- Covers the screw in the middle of a robotic mower's drive wheel and keeps grass out. The owner takes it off to change the wheel.
- 40,000 a year.
- Datum: the wheel's outer face at z = 0, z outward, on the axle. Nothing may stand out beyond it.
- The wheel has a pocket 79 mm across with its floor at z = -11, and round it a seat at z = -5.5, 83.6 mm across.
- Two slots go through the 3.5 mm floor on the x axis, from 33.6 to 36.15 mm radius and 10.6 mm wide.
- Two notches, also on the x axis, let a screwdriver under the edge.
- The wheel screw's head reaches z = -7.2.
- Sun, mud, hose water and brushes with hedges.

The cap must hold against hedges, yet come off with a screwdriver and go back on. ASA suits it: it stands sunlight unpainted and is tough enough for snap legs.

The cap is 82 mm across, flush with the wheel's face, and 3 mm thick in the middle. Its underside stays 4 mm clear of the screw. Three fields 0.9 mm deep leave a three-armed pattern.

Two legs, 10 mm wide and 1.6 mm thick, go through the slots. Their barbs stand out 0.75 mm and hook about 0.6 mm under the floor. Bending a leg by 0.6 mm over some 9.6 mm of length strains it 1.5 × 1.6 × 0.6 / 9.6² = 1.6 %. ASA takes about 2 % for the moment of snapping. If the outer face, which is stretched, met the cap in a sharp corner, the strain there could double to some 3 %. So that corner has a radius of 0.8 mm, half the leg's thickness, which holds the rise to about a fifth: 1.2 × 1.6 = 1.9 %, just within what ASA takes. The barbs' holding faces lie at 45 degrees, so prying at the notches lets them go.

A thin rim fits the pocket with 0.2 mm of play and centres the cap. Along the x axis a barb meets the floor's edge first, after 0.05 mm, and its leg gives by some 0.15 mm; then the rim bears and spares the leg the rest of the side load.

The model, in CadQuery:

```python
"""Hub cap."""

import math
import cadquery as cq

WALL = 3.5  # thickness of the wheel's floor
DRAFT = 1
CAP_R, CAP_SEAT, CAP_LEG_R, HUB_FLOOR = 41, -5.5, 36, -11


def tan(degrees):
    return math.tan(math.radians(degrees))


catch, root = HUB_FLOOR - WALL - 0.05, CAP_SEAT + 0.05  # the root lies just inside the cap, so that the two join cleanly

cap = (
    cq.Workplane("XZ")
    .polyline([(0, 0), (CAP_R - 7, 0), (CAP_R, CAP_SEAT + 1.6), (CAP_R, CAP_SEAT), (CAP_LEG_R - 2, CAP_SEAT), (CAP_LEG_R - 5, -3), (0, -3)])
    .close()
    .revolve(360, (0, 0, 0), (0, 1, 0))
    .edges(">Z")
    .fillet(12)
)

# the three sunk fields between its arms
field = (
    cq.Workplane("XY", origin=(0, 0, 1))
    .polyline([(15.5, -16), (15.5, 16), (27, 36), (48, 36), (48, -36), (27, -36)])
    .close()
    .offset2D(1.9 * tan(20), "intersection")
    .extrude(-1.9, taper=20)
)
for angle in (60, 180, 300):
    cap = cap.cut(field.rotate((0, 0, 0), (0, 0, 1), angle))

# snap legs, whose barbs let go at 45 degrees
leg = (
    cq.Workplane("XZ")
    .moveTo(CAP_LEG_R + 1.5, CAP_SEAT + 1)
    .lineTo(CAP_LEG_R + 1.5, root)
    .lineTo(CAP_LEG_R + 0.8, root)
    .tangentArcPoint((-0.8, -0.8))  # rounded where snapping stretches the leg
    .lineTo(CAP_LEG_R, catch + 0.15)
    .lineTo(CAP_LEG_R + 0.75, catch - 0.6)
    .lineTo(CAP_LEG_R + 0.75, catch - 1)
    .lineTo(CAP_LEG_R - 0.4, catch - 3.4)
    .lineTo(CAP_LEG_R - 1.3, catch - 3.4)
    .lineTo(CAP_LEG_R - 1.6, CAP_SEAT + 1)
    .close()
    .extrude(5, both=True)
)
flanks = (
    cq.Workplane("XY", origin=(35, 0, CAP_SEAT + 1))
    .rect(30, 10)
    .extrude(-20 - (CAP_SEAT + 1), taper=DRAFT)
)
leg = leg.intersect(flanks)
cap = cap.union(leg).union(leg.rotate((0, 0, 0), (0, 0, 1), 180))

# centring rim
rim = (
    cq.Workplane("XZ")
    .polyline([
        (CAP_R - 3.2 + 0.5 * tan(1), CAP_SEAT + 0.5),
        (CAP_R - 1.7 + 3.5 * tan(1), CAP_SEAT + 0.5),
        (CAP_R - 1.7, CAP_SEAT - 3),
        (CAP_R - 3.2 + 4 * tan(1), CAP_SEAT - 3),
    ])
    .close()
    .revolve(360, (0, 0, 0), (0, 1, 0))
    .cut(cq.Workplane("XY").box(100, 18, 40))
)

result = cap.union(rim)
```
